- Connects a gripper's jaw arm to the linear guide block above it.
- Datum: centre of the block's underside.
- Guide block: 34 mm wide, body 39.4 long, four M4 threads on 26 x 26 mm, only 5 mm deep.
- Arm: a steel bar about 20 mm wide, running along the travel and centred below. It is fixed from underneath by two M6 screws on its centreline, 9 mm either side of the datum.
- The arm has an upright horn 40 mm from the datum at each end; stay between them.
- Load: the arm pulls down with about 990 N.
- The block is fitted first, the arm last.
- 200 a year, indoor use.

A 20 mm bar cannot reach screws on a 26 mm square, so a plate has to spread between them. I make it 40 x 40 x 10 mm, sawn from S235 flat bar, which covers the block's body.

Four M4 button-head screws (ISO 7380, head 2.2 mm high) go up into the block. Their heads would reach just under the arm's edges, so they sit in counterbores 8.5 mm wide and 2.5 deep, and the arm lies flat. That leaves 7.5 mm under each head: an M4 x 12 enters the block by 4.5 mm and does not bottom in its 5 mm thread.

The two M6 threads go right through the 10 mm, so the arm can be screwed on from below at the end. The pull comes to about 250 N per M4 and 500 N per M6, both light. Zinc plating keeps off rust.

CAD program (CadQuery, mm):

```python
"""Block shoe. Screwed under the guide block; the arm is screwed to it from below.

Origin at the centre of the shoe's underside, 10 below the datum on the block; x along the travel, z up.
"""

import cadquery as cq

CLEAR = {3: 3.4, 4: 4.5, 5: 5.5, 6: 6.6}
BLOCK_PITCH = 26
BLOCK_HOLES = [(a * BLOCK_PITCH / 2, b * BLOCK_PITCH / 2) for a in (-1, 1) for b in (-1, 1)]
SHOE, SHOE_T, SHOE_SINK, SHOE_SINK_D, SHOE_SCREWS = 40, 10, 2.5, 8.5, (-9, 9)

result = (
    cq.Workplane("XY")
    .box(SHOE, SHOE, SHOE_T, centered=(True, True, False))
    .faces("<Z")
    .workplane(origin=(0, 0, 0))
    .pushPoints(BLOCK_HOLES)
    .cboreHole(CLEAR[4], SHOE_SINK_D, SHOE_SINK)
    .faces(">Z")
    .workplane(origin=(0, 0, SHOE_T))
    .pushPoints([(x, 0) for x in SHOE_SCREWS])
    .hole(6)
)
```
